Between two housings of a robot arm runs a turning seam, with a row of screws beside it. This part covers the screws and keeps dirt out of the seam.

Positions run along the seam's axis from the end of the fixed neck; plus is toward the turning housing.
- Neck: aluminium, 194 mm across, from 0 back to −27 mm, where a shoulder rises to 198 mm. 24 screw heads lie just under its surface at −9 mm.
- Turning housing: a flat face at +2 mm, 198 mm across. It turns up to 360° each way at 90°/s.
- A plastic ring, 194 mm across and 1.9 mm thick, lies loose in the gap and must not escape.
- The outside should be flush with both housings.
- Fitters must get at the screws without tools that scratch paint.
- IP54, oil mist, air at 0 to 50 °C, housings warmer.
- Yearly need: 600.

A stretched rubber band needs no clamp, and a fitter can roll it off by hand. NBR stands oil mist, and compression moulding suits a plain ring at 600 a year.

The body is 2 mm thick, to fill the step from 194 to 198 mm. I mould the bore at 192.6 mm, so the neck stretches it by 0.7% and the outside comes up flush. Rubber grows more than aluminium when warm, so the bore's tolerance must lie wholly on the small side. Grip on a hot housing still has to be tested.

The body ends 0.4 mm past the neck, enough to shut in the plastic ring. From there a lip, 1 mm thick at its root, reaches to 2.4 mm. The turning face stands at 2 mm, so the lip is pressed by 0.4 mm. A lip this thin bends easily and drags little, where the full 2 mm section would rub hard.

CAD program (CadQuery, mm):

```python
"""Shoulder band."""

import cadquery as cq

SEAM_GAP = 2
BAND_T = 2
LIP_PRESS = 0.4
BAND_STRETCH = 0.007  # a band is moulded 0.7% smaller than its seat; its bore's tolerance lies wholly on the small side
LIP_EDGE = 0.2

radius = 99
band_r = radius - BAND_T
BASE_NECK = (121, 148)
rounding = 0.5

neck_length = BASE_NECK[1] - BASE_NECK[0]

r, lip = radius - round(BAND_STRETCH * band_r, 1), SEAM_GAP + LIP_PRESS

result = (
    cq.Workplane("XZ")
    .moveTo(r - BAND_T, -neck_length)
    .lineTo(r - rounding, -neck_length)
    .tangentArcPoint((r, -neck_length + rounding), relative=False)
    .lineTo(r, LIP_PRESS)
    .lineTo(r - LIP_EDGE, lip)
    .lineTo(r - 0.9, lip)
    .lineTo(r - 1, LIP_PRESS)
    .lineTo(r - BAND_T, LIP_PRESS)
    .close()
    .revolve(360, (0, 0, 0), (0, 1, 0))
)
```
